Technicians reach the mist unit of a disinfection robot through a hand hole in the tank's lid, and this part seals the cover over it. The opening is 88 × 82 mm with 14 mm corner radii. Centred on it lies a flat plastic cover of 110 × 106 mm with 6 mm corners, held by four M4 screws at ±49 and ±47 mm. Inside are fog, splashes of dilute peroxide or hypochlorous acid, and the slight pressure of a fan. The cover comes off at each service and should seal again afterwards. 300 are needed a year.

Fog under slight pressure needs little force to seal, but the seal has to stand the disinfectant and spring back after each opening. Soft closed-cell EPDM sponge sheet does both. A steel-rule die cuts the outline, the opening and the holes in one stroke.

I take 2 mm sheet, squeezed by the screws to about 1.7 mm, which is just under half a turn past first touch. On the gasket's 45 cm² the sponge needs less than 300 N for that. Solid EPDM, even a soft grade, would need some 3 MPa, or over 10 kN, which four M4 screws in a plastic lid can't give. The part follows the cover outside and the hand hole inside, so nothing narrows the way for a hand, and the land is 11 to 12 mm wide. The screws pass through 4.5 mm holes in the corners. There the opening's 14 mm radius leaves 11 mm of rubber between each hole and the opening.

The part in CadQuery (millimetres):

```python
"""Access gasket. The origin is on the robot's vertical axis, at the gasket's underside; the hand hole's centre lies at (-16, 63)."""

import cadquery as cq

GASKET_T = 2
HAND_HOLE = (88, 82)
HAND_HOLE_AT = (-16, 63)
HAND_HOLE_R = 14
ACCESS = (110, 106)
ACCESS_HOLES = (49, 47)
CLEAR = {3: 3.4, 4: 4.5, 5: 5.5, 6: 6.6}


def block(w, l, z0, z1, at=(0, 0), r=0):
    """A prism from z0 to z1 with corner radius r."""
    body = cq.Workplane("XY", origin=(*at, z0)).rect(w, l).extrude(z1 - z0)
    return body.edges("|Z").fillet(r) if r else body


gasket = (
    block(*ACCESS, 0, GASKET_T, HAND_HOLE_AT, 6)
    .cut(block(*HAND_HOLE, 0, GASKET_T, HAND_HOLE_AT, HAND_HOLE_R))
    .faces(">Z")
    .workplane(origin=(*HAND_HOLE_AT, GASKET_T))
    .rarray(2 * ACCESS_HOLES[0], 2 * ACCESS_HOLES[1], 2, 2)
    .hole(CLEAR[4])
)

result = gasket
```
